A gear near the slow end of a micro gearmotor, where the teeth carry most.
- Axis: a fixed 1.2 mm steel pin, on which it turns freely. z = 0 is the top of the gear below; the cover's thrust face lies at z 6.8.
- Input: a nylon pinion 6.0 mm away, 7 teeth, module 0.35, 25 degrees, shifted out by 0.4 module, up to z 2.35. The reduction here is 4:1.
- Output: an acetal wheel, also 6.0 mm away, 23 teeth, module 0.4, 22.5 degrees, shifted in by 0.25 module, z 2.45 to 6.6. This gear turns 23/7 times for each of its turns.
- With the robot's wheel held, 32 N acts on the output teeth.
- Greased, indoors, 430 rpm; 12,000 needed a year.

With 32 N on the output side, tooth strength comes first. A 7-tooth pinion of module 0.4 meets the wheel over 4.15 mm, and its teeth bend at about 60 MPa. Acetal yields near 65 MPa, so it holds a stall with little margin; damp nylon would not.

The 28-tooth input wheel has a 2 mm face and ends 0.35 mm under the output wheel. At module 0.35 its normal centre distance would be 6.125 mm. Shifting its teeth inward by 0.74 module brings it to the 6.0 mm given.

The pinion's teeth end level with the output wheel. A 1.8 mm nose stands 0.1 mm higher and bears on the cover, so the teeth don't rub there. The gear is injection moulded in one piece with a 1.24 mm bore. A ring recess 0.5 mm deep sinks its three gates.

The model, in build123d:

```python
"""Third gear. The model's z = 0 is its underside, 0.1 mm above the brief's z = 0; the heights in the constants count from the bottom of the gearmotor's case."""

from math import acos, cos, pi, radians, sin, tan
from build123d import *

DRAFT = 0.5
COLLAR_Z = 25.1
PIN_D = 1.2
PIN_ROOF = 25.2
PIN_BORE = PIN_D + 0.04
LEAD_IN, ROOT_R = 0.3, 0.3  # chamfer of seats, radius of moulded inside corners
MESHES = [(0.2, 9, 47), (0.25, 10, 38), (0.35, 7, 28), (0.4, 7, 23)]
TOOTH_FORMS = [(20, (0.5, 1.35, 0.8), (-0.75, 0.8, 1.2)),
               (22.5, (0.35, 1.3, 0.75), (-0.5, 0.8, 1.15)),
               (25, (0.4, 1.2, 0.55), (-0.74, 0.4, 1.25)),
               (22.5, (0.25, 1.15, 0.4), (-0.25, 0.75, 0.8))]
BACKLASH = 0.04
THRUST_PLAY = 0.1  # at each of the three thrust faces on a pin
GEAR_Z, GEAR_FACE = [15.9, 17.05, 18.5], [0.8, 1, 2]  # undersides and face widths of the three compound gears
OUTPUT_Z, OUTPUT_TOP = 20.85, COLLAR_Z - THRUST_PLAY
GEAR_L = [above - THRUST_PLAY - z for z, above in zip(GEAR_Z, (GEAR_Z[2], OUTPUT_Z, PIN_ROOF))]
THRUST_NOSE_D = 1.8  # the third gear's teeth end level with the output gear's, and this nose bears on the cover
WEB_R, WEB_DEEP = (1.8, 3.2), [0.2, 0.4, 0.5, 1.2]  # each gear's underside is recessed between hub and rim, which sinks its gates
ON_FLOOR = (Align.CENTER, Align.CENTER, Align.MIN)


def polar(r, angle):
    return r * cos(angle), r * sin(angle)


def gear_sketch(module, teeth, pressure_angle, shift, outside, inside):
    """Involute teeth with fully rounded roots, the first one centred on +x. Inside the base circle a flank runs on radially."""
    alpha, step = radians(pressure_angle), 2 * pi / teeth
    pitch_r = module * teeth / 2
    base_r, tip_r, foot_r = pitch_r * cos(alpha), pitch_r + module * outside, pitch_r - module * inside
    start_r = max(base_r, foot_r)
    thickness = module * (pi / 2 + 2 * shift * tan(alpha)) - BACKLASH / 2

    def on_flank(r, k, hand):
        roll = acos(min(base_r / r, 1))
        return polar(r, k * step + hand * (thickness / (2 * pitch_r) + tan(alpha) - alpha - tan(roll) + roll))

    with BuildSketch() as gear:
        with BuildLine():
            for k in range(teeth):
                for hand in (-1, 1):
                    flank = Spline(*[on_flank(start_r + (tip_r - start_r) * (i / 4) ** 2, k, hand) for i in range(5)])
                    if foot_r < base_r:
                        flank = Line(on_flank(foot_r, k, hand), on_flank(base_r, k, hand))
                Line(on_flank(tip_r, k, -1), on_flank(tip_r, k, 1))
                TangentArc(flank @ 0, on_flank(foot_r, k + 1, -1), tangent=-(flank % 0))
        make_face()
    return gear.sketch


def pinion_sketch(k):
    return gear_sketch(MESHES[k][0], MESHES[k][1], TOOTH_FORMS[k][0], *TOOTH_FORMS[k][1])


def wheel_sketch(k):
    return gear_sketch(MESHES[k][0], MESHES[k][2], TOOTH_FORMS[k][0], *TOOTH_FORMS[k][2])


def web_recess(k):
    """The ring between hub and rim in the underside of the wheel of mesh k."""
    with BuildPart() as recess:
        with BuildSketch():
            Circle(WEB_R[1])
            Circle(WEB_R[0], mode=Mode.SUBTRACT)
        extrude(amount=WEB_DEEP[k], taper=6 * DRAFT)
        fillet(recess.faces().sort_by(Axis.Z)[-1].edges(), ROOT_R / 2)
    return recess.part


k = 2

wheel, pinion, recess = wheel_sketch(k), pinion_sketch(k + 1), web_recess(k)
with BuildPart() as gear:
    extrude(wheel, amount=GEAR_FACE[k], dir=(0, 0, 1))
    extrude(pinion, amount=min(GEAR_L[k], OUTPUT_TOP - GEAR_Z[k]), dir=(0, 0, 1))
    Cylinder(THRUST_NOSE_D / 2, GEAR_L[k], align=ON_FLOOR)
    add(recess, mode=Mode.SUBTRACT)
    with Locations(Plane.YX):
        CounterSinkHole(PIN_BORE / 2, (PIN_BORE + LEAD_IN) / 2, GEAR_L[k], 50)

result = gear.part
```
